- Fills the space past each end of a transformer's inner winding and keeps its end turns in place. The same part goes above and below.
- It sits on an insulating sleeve, 66 mm wide and 88 mm deep outside, with 5 mm corners. The sleeve reaches 10 mm past the wire.
- The winding is 8.5 mm thick. At front and back, spacer sticks lie along winding and collar together, 22 mm left and right of the middle, and hold a cooling duct open.
- Blocks 10 mm wide, in line with the sticks, bear on the collar's outer end. They take the winding's push when the output is shorted.
- The winding's start lead, 3.7 mm across its sleeving, leaves downward against the sleeve, in the middle of the front.
- The copper beside it runs at about 120 °C; varnish is baked in afterwards.
- Yearly need: 3,000.

The collar passes the winding's push to the end blocks and carries the ends of the duct sticks, so it has to be solid and level with the copper. Aramid strip 10 mm wide is wound on the sleeve until it is 8.5 mm thick, then varnished. It stands the copper's 120 °C, and being wound in place it follows the sleeve without a gap. The outside comes to 83 × 105 mm with 13.5 mm corners.

A notch in the inner face lets the start lead out. It is 5 mm wide and 4.35 mm deep, which leaves the 3.7 mm lead 0.65 mm at each side and outside. Strip wound straight round would close it, so the inner 4.35 mm is laid in single turns, each stuck down with its ends 5 mm apart at the notch; the rest is wound over them unbroken. Some 4 mm of aramid remains between notch and duct. The lead therefore stays out of the duct, and no stick rests on it.

The notch lies midway between the blocks, 14.5 mm from each, so they press on full aramid. Only the lower collar needs it, but with a notch in all of them one part serves both ends.

The part in OpenSCAD (millimetres):

```openscad
// Inner collar.

$fn = 96;

LEG_W = 60;
STACK = 76;
COLLAR_H = 10;
SLEEVE_PLAY = 1;
SLEEVE_R = 3;
SLEEVE_T = 2;
SECONDARY_T = 8.5;
WEDGE_T = 4;
LEAD_D = 3.7;
LEAD_WAY = 5;
BARRIER_AT = SLEEVE_T + SECONDARY_T;
DUCT_Y = STACK / 2 + WEDGE_T + BARRIER_AT;
SECONDARY_START = [0, SECONDARY_T - DUCT_Y - LEAD_D / 2];

start = SLEEVE_T;
build = SECONDARY_T;
height = COLLAR_H;
duct = 0;
lead = SECONDARY_START;

module rounded_rectangle(width, depth, r) {
    offset(r = r)
        square([width - 2 * r, depth - 2 * r], center = true);
}

// Outline `out` from the mandrel; the ducts lie in front and behind only.
module coil_outline(out, duct) {
    rounded_rectangle(
        LEG_W + 2 * (SLEEVE_PLAY + out),
        STACK + 2 * (WEDGE_T + duct + out),
        SLEEVE_R + out
    );
}

module layer() {
    linear_extrude(height = height, center = true)
        difference() {
            coil_outline(start + build, duct);
            coil_outline(start, duct);
            translate(lead)
                square(LEAD_WAY, center = true);
        }
}

layer();
```
